Each of a drone's four propellers is driven directly by a motor whose outer bell turns. The shaft joins propeller, bell and bearings.

All heights are measured down from the propeller hub's seat:
- Hub: centred by a 10.03 mm bore; four M4 screws on a 23 mm circle come down through it.
- Bell: 15 mm bore from 4 to 12 mm, with M4 threads for the same four screws. It is bonded to the shaft.
- Two 12 x 24 x 6 mm ball bearings. The upper one's top face is at 15.5 mm, the lower one's bottom face at 45 mm. A spacer parts their inner rings, whose shoulders are 15.8 mm across.
- The inner rings are clamped from below by an M5 screw and washer.
- Thrust 146 N upward, torque 5.1 N m, 3,900 rpm.
- Outdoor use with spray mist.
- 1,200 a year.

Torque need not go through the bearings' part of the shaft. A flange, 34 mm across and 4 mm thick, lies between hub and bell, and the four screws pass through its 4.5 mm holes into the bell. Each carries 5.1 / (4 × 0.0115) = 111 N, mostly by clamping. The journal is left with thrust and bending.

The part is turned in stainless 303, which needs no coating on its fits, and the 12 mm journal is ground for the bearings.

From the top, a 10 mm pilot, 3 mm high, centres the hub. Below the flange, a 14.97 mm seat leaves 0.03 mm for the bond in the bell. It ends at 15.5 mm as the shoulder for the upper inner ring, and is narrower than that ring's own shoulder.

The journal stops at 44.7 mm, 0.3 mm short of the lower bearing's face. The washer therefore presses on the ring and not on the shaft. The M5 thread is 10 mm deep.

The part in build123d (millimetres):

```python
"""Rotor shaft. z points up, and the propeller hub's seat is at z = 50: a height in the brief is 50 less z."""

import math
from typing import NamedTuple
from build123d import *

BASE = (Align.CENTER, Align.CENTER, Align.MIN)
UP, DOWN = (0, 0, 1), (0, 0, -1)
PITCH = {3: 0.5, 4: 0.7, 5: 0.8, 6: 1, 8: 1.25, 10: 1.5, 14: 1.5}  # M14 is fine
CLEAR = {3: 3.4, 4: 4.5, 5: 5.5}


class Bore(NamedTuple):
    """A hole that enters at `at` and runs along `along`. A blind one ends in the drill's point; `lead` is a chamfer at its mouth."""

    at: tuple
    along: tuple
    d: float
    depth: float
    tap: bool = False
    blind: bool = False
    ream: bool = False
    lead: float = 0


def polar(r, angle, t=0):
    """The point r out along a bearing, and t to its left."""
    c, s = math.cos(math.radians(angle)), math.sin(math.radians(angle))
    return r * c - t * s, r * s + t * c


DIAGONALS = (45, 135, 225, 315)
BEARING = (12, 24, 6)  # 6901
BEARING_TOP = 34.5
CAP_TOP = 46
SHAFT_SEAT_D, SHAFT_FLANGE_D, SHAFT_FLANGE_T, SHAFT_PILOT_D, SHAFT_PILOT_H = 15, 34, 4, 10, 3
SHAFT_LOW = 5.3
SHAFT_TAP = 10
PROP_PCD = 23  # propeller face: four M4 on 23
HUB_Z = CAP_TOP + SHAFT_FLANGE_T
PROP_SCREWS = [polar(PROP_PCD / 2, a) for a in DIAGONALS]
SHAFT_BORES = [Bore((x, y, HUB_Z), DOWN, CLEAR[4], SHAFT_FLANGE_T) for x, y in PROP_SCREWS]


def aim(at, way):
    """The place at `at` whose z points along `way`."""
    return Plane(at, z_dir=way).location


def drill(*bores):
    """Cuts the holes in the part that is being built. A blind thread's core hole goes three pitches further."""
    for b in bores:
        with Locations(aim(b.at, b.along)):
            Cylinder(b.d / 2, b.depth, align=BASE, mode=Mode.SUBTRACT)
            if b.lead:
                Cone(b.d / 2 + b.lead, b.d / 2, b.lead, align=BASE, mode=Mode.SUBTRACT)
            if b.blind:
                d, depth = (b.d - PITCH[b.d], b.depth + 3 * PITCH[b.d]) if b.tap else (b.d, b.depth)
                Cylinder(d / 2, depth, align=BASE, mode=Mode.SUBTRACT)
                with Locations((0, 0, depth)):
                    Cone(d / 2, 0, 0.3 * d, align=BASE, mode=Mode.SUBTRACT)


def turned(points):
    """The half section through (radius, z) points, to be revolved about z."""
    with BuildSketch(Plane.XZ) as half:
        Polygon(*points, align=None)
    return half.sketch


def shaft_outline():
    j, s, f, p, top = BEARING[0] / 2, (SHAFT_SEAT_D - 0.03) / 2, SHAFT_FLANGE_D / 2, SHAFT_PILOT_D / 2, HUB_Z + SHAFT_PILOT_H
    return [(j - 0.4, SHAFT_LOW), (j, SHAFT_LOW + 0.4), (j, BEARING_TOP), (s - 0.3, BEARING_TOP), (s, BEARING_TOP + 0.8), (s, CAP_TOP), (f, CAP_TOP), (f, HUB_Z), (p, HUB_Z), (p, top - 0.4), (p - 0.4, top)]


with BuildPart() as shaft:
    revolve(turned([(0, SHAFT_LOW), *shaft_outline(), (0, HUB_Z + SHAFT_PILOT_H)]), Axis.Z)
    drill(Bore((0, 0, SHAFT_LOW), UP, 5, SHAFT_TAP, True, True), *SHAFT_BORES)

result = shaft.part
```
